An upright 388 g pump must be mounted on the flat rear wall of a drone's plastic tank, and their screw patterns don't match. In mm sideways and up from the pump's port axis, the tank has M4 inserts at (±16, 60) and (±16, 86), each up to 0.5 out of place, its rear wall is flat down to 51 and rounds off into the bottom at 41, and the pump's 4 mm thick foot, 76 wide and from 19 to 51 up, has clearance holes for M4 at (±32, 26) and (±32, 44). Above its foot the pump's body stands 4 back from the foot's face and hides the tank's screws; landings reach 3 g, the place gets sprayed with chemicals, and 2,000 are needed a year.

The load is small: 0.388 x 9.81 x 3 = 11.4 N. The pump's axis is 32 mm out from the wall, so this bends the plate where it hangs below the flat wall: 11.4 x 32 = 365 N mm, or 1.8 MPa on a section of 78 x 4 mm, and 5052-H32 bears 160 MPa before it yields. What sets the thickness is the thread. Behind the upper two of the pump's screws the tank's rounded edge leaves no room for a nut or a head, so all four come from the pump's side into threads in the plate itself. In 4 mm of aluminium an M4 thread has almost six turns, and no loose nuts are needed against the tank.

The plate is laser-cut from 5052-H32, then drilled and tapped at the four pump holes, and anodised against the sprayed chemicals. It stays flat, with no bends. The lower part is 78 mm wide and backs the foot. Above it the plate narrows to 54 mm round the tank's screws.

Those four holes are 5.2 mm, which gives an M4 screw 0.6 mm each way for the inserts' scatter. Low button heads, 2.2 mm high, fit in the 4 mm behind the pump's body. The bracket therefore goes on the tank first, and the pump follows.

The model, in CadQuery:

```python
"""Pump bracket, drawn lying down: x is sideways and y up from the pump's port axis, and z = 0 is the face on the tank."""

import cadquery as cq

TANK_CLEAR = 5.2
BRACKET_T = 4
BRACKET_SCREWS, PUMP_SCREWS = [(x, z) for x in (-16, 16) for z in (60, 86)], [(x, z) for x in (-32, 32) for z in (26, 44)]

right = [(39, 18), (39, 52), (27, 60), (27, 95)]
bracket = (
    cq.Workplane("XY")
    .polyline(right + [(-x, y) for x, y in reversed(right)])
    .close()
    .extrude(BRACKET_T)
    .edges("|Z")
    .fillet(4)
    .faces(">Z")
    .workplane(origin=(0, 0, 0))
    .pushPoints(BRACKET_SCREWS)
    .hole(TANK_CLEAR)
    .pushPoints(PUMP_SCREWS)
    .hole(4)
)

result = bracket
```
